Find a home for two capacitors in a quadcopter's body. Datum: floor plate's top face, x right, y forward from the aircraft's centre, mm.

- Cans: 12.5 across, 25 long, 4.5 g each, side by side at 13 pitch. They lie lengthwise, running rearward from y = -43.1, where their circuit board ends. The board reaches 8.6 below their axes. They go in from above, after the cradle.
- Video transmitter below: 37.4 wide, 10 high, starting at y = -52.5. It runs hot; keep at least 5 of air over it.
- Battery leads pass above at z = 29.
- Two aluminium posts, 6 across and 35 high, at (±9.7, -34.7). A live 33.6 V board edge lies about 2 from them, so they need insulating. The body's top plate is screwed down onto them after the cans are in.

Expect rotor vibration and 5.4 g (full thrust without payload), at up to 45 °C air. One per aircraft, 300 a year.

Holding the cans and insulating the posts can be one job. Two sleeves slide over the posts, cover 34.9 mm of their height with a 0.9 mm wall, and locate the cradle without screws. The top plate, 0.1 mm above the sleeves, keeps it from climbing off the posts. The bore is 6.3 mm, with a chamfer at the foot.

The part is sintered in PA12, which insulates, flexes enough to snap, and needs no mould for 300 a year.

The cans' axes lie at z = 22.25. That leaves 6 mm of air over the transmitter and 0.5 mm or a little more under the battery leads. The beds grip 8 mm of each can, from y = -44 to -52, so their legs stand on the floor just ahead of the transmitter.

Each bed is 1 mm thick. Its outer lip rises 2.2 mm above the can's axis and overhangs it by 0.4 mm, which makes the snap. Ribs of 1.6 mm join beds and sleeves, passing 1 mm under the circuit board.

CAD program (CadQuery, mm):

```python
"""Capacitor cradle. In the aircraft's x and y, with z = 0 on the floor plate's top face. Its sleeves cover the two posts beside the live board edge; the cans snap in from above."""

import cadquery as cq

ARM_T = 8
PLATE_T = 3
POST_D = 6
POST_H = 35
Z_CLAMP = 2.2  # the Z_ heights and CAP_Z count from the ground; Z_DECK is the floor plate's top face
Z_ARM = Z_CLAMP + PLATE_T
Z_MAIN = Z_ARM + ARM_T
Z_DECK = Z_MAIN + PLATE_T
MID_POST = (9.7, 34.7)
CHAMFER = 0.3
SLEEVE_PLAY = 0.3
VTX_H = 10
CAP_D = 12.5
CAP_X = 6.5
CAP_Z = Z_DECK + VTX_H + 6 + CAP_D / 2  # 6 of air over the transmitter's fins
CAP_BOARD_YS = (-8.6, 4.8)
CRADLE_YS, CRADLE_WALL, CRADLE_SLEEVE_D, CRADLE_RIB, CRADLE_LIP = (-44, -52), 1, 8.1, 1.6, 2.2


def pair(x, y):
    return [(-x, y), (x, y)]


axis, (front, rear), (post_x, post_y) = CAP_Z - Z_DECK, CRADLE_YS, MID_POST
bed_d = CAP_D + 2 * CRADLE_WALL
rib_h = axis - CAP_D / 4

cradle = (
    cq.Workplane("XZ", origin=(0, front, 0))
    .moveTo(0, axis)
    .slot2D(2 * CAP_X + bed_d, bed_d)  # the two beds and the bridge between them
    .extrude(front - rear)
    .pushPoints(pair(post_x, rib_h / 2))
    .rect(CRADLE_RIB, rib_h)
    .extrude(front - rear)
    .pushPoints(pair(CAP_X, axis))
    .circle(CAP_D / 2)
    .cutBlind(front - rear)
    .moveTo(0, axis + CRADLE_LIP + CAP_D / 2)
    .rect(4 * CAP_D, CAP_D)
    .cutBlind(front - rear)
    .moveTo(0, axis + CAP_D / 4)
    .rect(2 * CAP_X, CAP_D)
    .cutBlind(front - rear)
)

sleeves = (
    cq.Workplane("XY")
    .pushPoints(pair(post_x, (front - post_y) / 2))
    .rect(CRADLE_RIB, -front - post_y)
    .extrude(axis + CAP_BOARD_YS[0] - 1)
    .pushPoints(pair(post_x, -post_y))
    .circle(CRADLE_SLEEVE_D / 2)
    .extrude(POST_H - 0.1)
    .pushPoints(pair(post_x, -post_y))
    .circle((POST_D + SLEEVE_PLAY) / 2)
    .cutBlind(POST_H)
    .faces("<Z")
    .edges(cq.selectors.RadiusNthSelector(0))
    .chamfer(CHAMFER)
)

result = cradle.union(sleeves)
```
